Two links, joined at a knee, hold a folding chair's crossed legs apart. The knee lifts to fold the chair. This link needs a seat for the other one's stop.

Datum, with the brace locked: midway between the two end rivets, which lie at x ±98; y up; z 0 is the face towards the other link, z positive towards this link's leg.

- Leg rivet, 6 mm, at x −98, y 0; knee rivet, 5 mm, at x 0, y −2.5. The link turns freely on both.
- The other link lies beyond a 2 mm washer and swings past this one.
- Its stop tab, 10 mm wide, lies across this link from x −16 to −26, with its underside at y 7.
- The leg's face is at z 4.6.
- Compression along the brace: up to 1,100 N.
- Indoor use; 20,000 a year.

The link is a thin strut, so buckling sets its section. I take both links as one plain strut, 196 mm between end rivets. In steel plate of 20 x 3 mm it buckles at about 2.4 kN, twice the load. At 2 mm the same sum gives 0.7 kN.

A pressed rib, 1 mm high, adds stiffness between the holes. It stands towards the leg, where 0.6 mm of clearance remains, and leaves the other face free for the passing link.

The notch in the top edge is 3 mm deep, which puts its floor at y 7 under the tab. Over 12 mm of that floor is flat, so the 10 mm tab lands clear of the corners, and the notch's ends slope.

Holes of 6.2 and 5.2 mm let the link turn on its rivets. The part is blanked and formed from S355 strip in a progressive die, which 20,000 a year justifies, then zinc plated.

The model, in FreeCAD:

```python
"""Front notched link."""

from math import cos, radians

import FreeCAD as App
import Part
from FreeCAD import Vector

LEG_ANGLE = 57
BRACE_AT = 180
RIVET_HOLE = 6.2
KNEE_HOLE = 5.2
KNEE_DROP = 2.5  # the knee locks this far past centre
LINK_W, LINK_END, LINK_NOSE, LINK_R = 20, 11, 13, 1.5
LINK_T = 3  # a brace is a strut that carries up to 1100 N
RIB_AT, RIB_L, RIB_W, RIB_H = 50, 54, 4, 1
NOTCH_FROM, NOTCH_TO, NOTCH_RUN = 12, 30, 2


def cosd(a):
    return cos(radians(a))


BRACE_X = BRACE_AT * cosd(LEG_ANGLE)


def link_corners():
    """A link's plate: the knee is near the origin, the leg's rivet toward -x."""
    end, edge = -BRACE_X - LINK_END, LINK_W / 2
    return [(-NOTCH_FROM, edge), (-NOTCH_FROM - NOTCH_RUN, edge - LINK_T), (NOTCH_RUN - NOTCH_TO, edge - LINK_T),
            (-NOTCH_TO, edge), (end, edge), (end, -edge), (LINK_NOSE, -edge), (LINK_NOSE, edge)]


def upright_edges(shape):
    return [e for e in shape.Edges if e.BoundBox.ZLength > LINK_T / 2]


def rib(z):
    top = RIB_W / 2
    foot = top + RIB_H
    straight = RIB_L - RIB_W
    x = -RIB_AT - straight / 2
    up = Vector(0, 0, 1)

    profile = Part.makePolygon([
        Vector(x, -foot, z), Vector(x, foot, z),
        Vector(x, top, z + RIB_H), Vector(x, -top, z + RIB_H),
        Vector(x, -foot, z),
    ])
    bar = Part.Face(profile).extrude(Vector(straight, 0, 0))

    # half cones round off the two ends
    centre = Vector(x, 0, z)
    left = Part.makeCone(foot, top, RIB_H, centre, up, 180).rotated(centre, up, 90)
    right = left.rotated(Vector(-RIB_AT, 0, z), up, 180)
    return bar.multiFuse([left, right]).removeSplitter()


corners = [Vector(x, y, 0) for x, y in link_corners()]

link = Part.Face(Part.makePolygon(corners + corners[:1])).extrude(Vector(0, 0, LINK_T))
link = link.makeFillet(LINK_R, [e for e in upright_edges(link) if e.CenterOfMass.x > -BRACE_X])
link = link.makeFillet(LINK_W / 2 - 0.1, [e for e in upright_edges(link) if e.CenterOfMass.x < -BRACE_X])
link = link.fuse(rib(LINK_T)).cut(rib(0))

link = link.cut(Part.makeCylinder(RIVET_HOLE / 2, LINK_T, Vector(-BRACE_X, 0, 0)))
link = link.cut(Part.makeCylinder(KNEE_HOLE / 2, LINK_T, Vector(0, -KNEE_DROP, 0)))

result = link.removeSplitter()
Part.show(result)
```
